A toy spider's front leg starts with this link from hip to knee, one shape for left and right, 300,000 a year. Take the hip peg's upright axis as datum: the peg is 8.2 mm across, the leg is clamped on it between a ledge at z = -5 and a screwed cap at z = 7, and a key on the peg, 20° wide, 3 mm high and reaching to a 5.4 mm radius on the side toward the body, must let a child set the leg from 1 to 17° off straight ahead. The knee's level 3.95 mm pin lies 47.5 mm out and 28 mm up, where the lower leg's fork is 4.8 mm wide inside and 14.6 mm across its round cheeks, folds by 12° and is braked by a 3.8 × 1 mm O-ring; the foot, 72 mm beyond the knee, may carry 5.8 N.

The leg is seen from all sides and must hold its clamp, so I mould it in ABS. A 13.4 mm barrel, 12 mm high, fits between ledge and cap, with an 8.4 mm bore on the peg. Two recesses in its foot take the key, one for a left leg and one for a right, so one mould serves both sides. Their ends are the splay stops.

The body swells to 14.6 mm wide, too thick to mould solid. I hollow it from below with a channel, narrowed by its draft from 8.0 mm wide near the barrel to 7.2 mm near the knee, under a roof about 2 mm thick, where it does not show.

At the knee a 4.4 mm tongue, 10.4 mm high, enters the fork. The foot's 5.8 N × 72 mm = 418 N mm gives about 5 MPa there. A recess 5.55 mm across round the pin squeezes the O-ring by a fifth, which holds the pose of a lifted leg. Its friction is some tens of N mm at most, so on the floor the foot's 418 N mm opens the knee to its stop, where the fork bears on the tongue.

The model, in FreeCAD:

```python
"""Front upper leg."""

import math

import FreeCAD as App
import Part
from FreeCAD import Vector

SIDES = (1, -1)  # left, right
DRAFT = 0.7
RUN = 0.2
BARREL_D = 13.4
BARREL_Z = (-5, 7)
SPLAY_PEG, KEY_HALF, KEY_H = 8.2, 10, 3  # the peg in the barrel, and its key
CAP_D = 10.4
DRAW = 0.3
STUD_HOLE = 4
STUD_D = STUD_HOLE - 0.05
LEGS = [(9, 47.5, 28, 3), (83, 45, 33.5, 8), (116, 46.5, 42, 0), (159, 58, 31, 26)]
SPLAYS = [(1, 17), (83, 97), (112, 116), (151, 167)]  # the stops, between which no leg meets its neighbour in walking
THIGH_ROOT = (3, -1)
THIGH = [(0, 3.8, -4, 3.5), (0.18, 5.4, -7, 5), (0.62, 7.3, -7.6, 8.8), (0.94, 6.4, -6, 8.2)]  # share of the length, half width, bottom, top
CHANNEL_W = 8.4
KNEE_R = 7.3
EYE_R = 5.2
TONGUE_W = 4.4
GLAND = (STUD_D + 1.6, 1.4)
GATE_FLAT = 4.6  # from the knee's axis: the tongue's flat, where a gate's rest does not rub


def tan(angle):
    return math.tan(math.radians(angle))


def rounded(x0, x1, y0, y1, r, z):
    """A rectangle at height z, with corners of radius r."""
    centres = [(x1 - r, y1 - r), (x0 + r, y1 - r), (x0 + r, y0 + r), (x1 - r, y0 + r)]
    arcs = [Part.ArcOfCircle(Part.Circle(Vector(x, y, z), Vector(0, 0, 1), r), k * math.pi / 2, (k + 1) * math.pi / 2)
            for k, (x, y) in enumerate(centres)]
    edges = []
    for k, arc in enumerate(arcs):
        edges += [arc.toShape(), Part.LineSegment(arc.EndPoint, arcs[(k + 1) % 4].StartPoint).toShape()]
    return Part.Wire(edges)


def box(x0, x1, y0, y1, z0, z1, r, draft=DRAFT):
    """A drafted block, with corners of radius r."""
    d = abs(z1 - z0) * tan(draft)
    return Part.makeLoft([rounded(x0, x1, y0, y1, r, z0), rounded(x0 + d, x1 - d, y0 + d, y1 - d, r - d, z1)], True, True)


def sector(r, a0, a1, z0, z1):
    """A piece of a disc, from angle a0 to a1."""
    piece = Part.makeCylinder(r, z1 - z0, Vector(0, 0, z0), Vector(0, 0, 1), a1 - a0)
    return piece.rotated(Vector(0, 0, 0), Vector(0, 0, 1), a0)


def spline(points, first, last):
    """A cubic spline through the points at parameters 0, 1, 2..., with the given end derivatives."""
    n = len(points) - 1
    factors, slopes = [0], [first]
    for i in range(1, n):
        factors.append(1 / (4 - factors[-1]))
        slopes.append(((points[i + 1] - points[i - 1]) * 3 - slopes[-1]) * factors[-1])
    slopes.append(last)
    for i in range(n - 1, 0, -1):
        slopes[i] = slopes[i] - slopes[i + 1] * factors[i]
    poles = [points[0], points[0] + first * (1 / 3)]
    for i in range(1, n):
        poles.append((points[i] + slopes[i] * (1 / 3)) * 2 - (points[i + 1] - slopes[i + 1] * (1 / 3)))
    poles += [points[n] - last * (1 / 3), points[n]]
    curve = Part.BSplineCurve()
    curve.buildFromPolesMultsKnots(poles, [4] + [1] * (n - 1) + [4], [float(k) for k in range(n + 1)], False, 3)
    return curve.toShape()


def section(x, half, z0, z1, above, below, mid):
    """The outline across X at x, widest at mid. Fullness 2 is an ellipse, 6 nearly square."""
    edges, steps = [], 12
    for high, power in ((z1 - mid, above), (z0 - mid, below)):
        turns = [k * math.pi / 400 for k in range(401)]
        rise = [math.sin(t) ** (2 / power) if 0 < k < 400 else 0 for k, t in enumerate(turns)]
        fine = [Vector(x, half * math.copysign(abs(math.cos(t)) ** (2 / power), math.cos(t)), mid + high * r) for t, r in zip(turns, rise)]
        run = [0]
        for a, b in zip(fine, fine[1:]):
            run.append(run[-1] + (b - a).Length)
        points, i = [fine[0]], 0
        for k in range(1, steps):
            s = run[-1] * k / steps
            while run[i + 1] <= s:
                i += 1
            points.append(fine[i] + (fine[i + 1] - fine[i]) * ((s - run[i]) / (run[i + 1] - run[i])))
        points.append(fine[-1])
        way = Vector(0, 0, math.copysign(run[-1] / steps, high))
        edges.append(spline(points, way, way * -1))
    return Part.Wire(edges)


def even(rows, count):
    """Rows at even steps, on curves that pass through the given ones and never overshoot them."""
    steps = [math.hypot(b[0] - a[0], max(abs(v - u) for u, v in zip(a[1:4], b[1:4]))) for a, b in zip(rows, rows[1:])]
    rates = [[(v - u) / h for u, v in zip(a, b)] for a, b, h in zip(rows, rows[1:], steps)]
    slopes = [rates[0], *([2 * p * q / (p + q) if p * q > 0 else 0 for p, q in zip(a, b)] for a, b in zip(rates, rates[1:])), rates[-1]]
    for i in range(count):
        s, k = i * sum(steps) / (count - 1), 0
        while k < len(steps) - 1 and s > steps[k]:
            s, k = s - steps[k], k + 1
        t, h = s / steps[k], steps[k]
        yield [(1 + 2 * t) * (1 - t) ** 2 * a + t * (1 - t) ** 2 * h * p + t * t * (3 - 2 * t) * b + t * t * (t - 1) * h * q
               for a, b, p, q in zip(rows[k], rows[k + 1], slopes[k], slopes[k + 1])]


def body(rows, mids, at, count):
    """A smooth solid along X through rows (x, half width, bottom, top, fullness above, fullness below). mids: the widest line's height for each row."""
    full = [(*row, mid) for row, mid in zip(rows, mids)]
    return Part.makeLoft([section(*row).transformed(at.toMatrix()) for row in even(full, count)], True, False, False, 8)


def thigh_line(leg):
    """The upper leg's own frame, with X from its root to the knee, and its length."""
    run, rise = LEGS[leg][1] - THIGH_ROOT[0], LEGS[leg][2] - THIGH_ROOT[1]
    turn = App.Rotation(Vector(run, 0, rise), Vector(0, 1, 0), Vector(-rise, 0, run))
    return App.Placement(Vector(THIGH_ROOT[0], 0, THIGH_ROOT[1]), turn), math.hypot(run, rise)


def knee_plane(leg):
    """At the knee, square to its axis, with X toward the hip and Y upward."""
    _, reach, rise, _ = LEGS[leg]
    turn = thigh_line(leg)[0].Rotation
    x_dir, y_dir = turn.multVec(Vector(-1, 0, 0)), turn.multVec(Vector(0, 0, 1))
    return App.Placement(Vector(reach, 0, rise), App.Rotation(x_dir, y_dir, Vector(0, 1, 0)))


def channel_core(leg):
    """The hollow under an upper leg, but for its roof; it slopes down clear of the knee."""
    _, reach, rise, _ = LEGS[leg]
    outline = [(-9, -5), (-3, -10.5), (5, -14), (5, 40), (-10, 40), (-9, -5)]
    knee = Part.Face(Part.makePolygon([Vector(reach + x, -CHANNEL_W, rise + z) for x, z in outline]))
    core = box(BARREL_D / 2 + 1.2, reach - 1, -CHANNEL_W / 2, CHANNEL_W / 2, -20, 50, r=3)
    return core.cut(knee.extrude(Vector(0, 2 * CHANNEL_W, 0)))


leg = 0

_, reach, rise, _ = LEGS[leg]
line, length = thigh_line(leg)
knee = knee_plane(leg).toMatrix()
rows = [(share * length, half, low, high, 2.2, 2.8) for share, half, low, high in THIGH]
roof = [(x, 5.6, -60, row[3] - 2, 2, 2) for x, row in zip([-25, *(row[0] for row in rows[1:])], rows)]

piece = body(rows, [row[2] + 0.42 * (row[3] - row[2]) for row in rows], line, 12)
barrel = Part.makeCylinder(BARREL_D / 2, BARREL_Z[1] - BARREL_Z[0], Vector(0, 0, BARREL_Z[0]))
barrel = barrel.makeFillet(1.2, [e for e in barrel.Edges if e.CenterOfMass.z > BARREL_Z[1] - 0.1])
piece = piece.fuse(barrel)

# room under the barrel and around the knee
knee_r = KNEE_R + 0.25
wide_r = knee_r + 10 * tan(DRAFT)
piece = piece.cut([
    Part.makeCylinder(BARREL_D / 2 + 0.3, 10, Vector(0, 0, -15)),
    Part.makeCone(knee_r, wide_r, 10).transformed(knee),
    Part.makeCone(wide_r, knee_r, 10, Vector(0, 0, -10)).transformed(knee),
])

# the tongue, with its flat
z = -TONGUE_W / 2
eye = Part.Arc(Vector(0, EYE_R, z), Vector(-EYE_R, 0, z), Vector(0, -EYE_R, z)).toShape()
sides = Part.makePolygon([Vector(0, -EYE_R, z), Vector(KNEE_R + 1.5, -EYE_R, z), Vector(KNEE_R + 1.5, EYE_R, z), Vector(0, EYE_R, z)])
tongue = Part.Face(Part.Wire([eye, *sides.Edges])).extrude(Vector(0, 0, TONGUE_W))
piece = piece.fuse(tongue.transformed(knee)).removeSplitter()
piece = piece.cut(Part.makeBox(20, 40, 100, Vector(reach + GATE_FLAT, -20, -20)))

# the channel
piece = piece.cut(channel_core(leg).common(body(roof, [row[3] - 7 for row in roof], line, 10)))

# the holes for the splay peg and its cap
cap_h = 30 - BARREL_Z[1]
cap_r = CAP_D / 2 + 0.3
piece = piece.cut([
    Part.makeCylinder((SPLAY_PEG + RUN) / 2, 20, Vector(0, 0, -10)),
    Part.makeCone(cap_r, cap_r + cap_h * tan(DRAFT), cap_h, Vector(0, 0, BARREL_Z[1])),
])

# the holes for the knee's stud and its gland
gland_z = TONGUE_W / 2 - GLAND[1]
piece = piece.cut([
    Part.makeCylinder((STUD_D + RUN) / 2, 10, Vector(0, 0, -5)).transformed(knee),
    Part.makeCylinder(GLAND[0] / 2, 5 - gland_z, Vector(0, 0, gland_z)).transformed(knee),
])

for s in SIDES:  # the key's recess, for a left and for a right leg
    first, last = sorted(180 + s * (stop - 90) for stop in SPLAYS[leg])
    piece = piece.cut(sector(5.7, first - KEY_HALF, last + KEY_HALF, BARREL_Z[0] - 1, BARREL_Z[0] + KEY_H + DRAW))

result = piece.removeSplitter()
Part.show(result)
```
